On our feed stage a saddle carries the drill's mount, and I need the plate between them. It has to keep the mount parallel to the saddle without truing at assembly.

Zero height is the top of the saddle's four posts. They stand in two rows, 51 mm apart outside and 37 inside, with M3 threads 22 mm each side of the middle, at 16.5 and 51 mm along the travel. The mount is a flat plate, 55 mm wide and 54 long, from 7 to 61. Its M3 screws are 22 mm each side, at 10.5 and 57.5.

A fixed cover lies 1.5 mm below zero. Two of its screw heads, 5.7 mm across and 12.5 mm each side, rise to +0.2, and your plate passes over them. Thrust is 100 N along the travel, 27.5 mm above zero. The drill is kept as low as possible. Wiped clean after use; ten a year.

Parallelism comes from edges, not from screws in clearance holes. Two ribs under the plate, 36.98 mm across, drop between the posts' 37 mm. Two lips on top, 55.02 mm apart, hold the mount. Both fits have 0.02 mm of room, so some sets will need hand fitting.

It is milled from 6061, 58 mm wide, which leaves lips 1.5 mm thick and 1 mm high. The plate is 5.5 mm thick between posts and mount. That is as low as I take it: the M3 heads must lie below the mount, in seats 3.3 mm deep, with 2.2 mm of metal under them. Thrust tips the plate with 100 N × 27.5 mm, about 40 N at each screw.

Between the ribs the underside is hollowed to +0.8 mm over a 34 mm width. It passes the cover's screw heads with 0.6 mm to spare.

The part in FreeCAD (millimetres):

```python
"""Stage table. Height runs along x, and the brief's zero, the top of the posts, is x = 27.5; y runs across, z along the travel."""

import FreeCAD as App
import Part
from FreeCAD import Vector

CLEAR = {2: 2.4, 3: 3.4, 4: 4.5, 5: 5.5}
STAGE_W = 58
SADDLE_W = 51
POST_W = 7
TABLE_X, TABLE_Z, TABLE_RELIEF = (26.5, 33), (7, 61), (34, 1.8)
REGISTER, REGISTER_PLAY = 1, 0.02  # the table sits between the saddle's posts, the mount between the table's lips
TABLE_SCREWS = [(y, z) for y in (-22, 22) for z in (16.5, 51)]
MOUNT_SCREWS = [(y, z) for y in (-22, 22) for z in (10.5, 57.5)]
MOUNT_W = 55


def block(x, y, z):
    """A box between two values on each axis."""
    return Part.makeBox(x[1] - x[0], y[1] - y[0], z[1] - z[0], Vector(x[0], y[0], z[0]))


def both(width):
    return -width / 2, width / 2


def drill(d, depth, places):
    return [Part.makeCylinder(d / 2, depth, p, Vector(-1, 0, 0)) for p in places]


def on_front(x, places):
    """Places (y, z) on a face that looks toward the drill."""
    return [Vector(x, y, z) for y, z in places]


POST_TOP = TABLE_X[0] + REGISTER
TABLE_RIBS = SADDLE_W - 2 * POST_W - REGISTER_PLAY  # across the two ribs under the table

under, top = TABLE_X
table = block((POST_TOP, top + REGISTER), both(STAGE_W), TABLE_Z)
table = table.fuse(block((under, POST_TOP), both(TABLE_RIBS), TABLE_Z)).removeSplitter()
table = table.cut(block((under, under + TABLE_RELIEF[1]), both(TABLE_RELIEF[0]), TABLE_Z))
table = table.cut(block((top, top + REGISTER), both(MOUNT_W + REGISTER_PLAY), TABLE_Z))
for hole in drill(CLEAR[3], 7, on_front(top, TABLE_SCREWS)):
    table = table.cut(hole)
for hole in drill(6, 3.3, on_front(top, TABLE_SCREWS)):
    table = table.cut(hole)
for hole in drill(3, 7, on_front(top, MOUNT_SCREWS)):
    table = table.cut(hole)

result = table.removeSplitter()
Part.show(result)
```
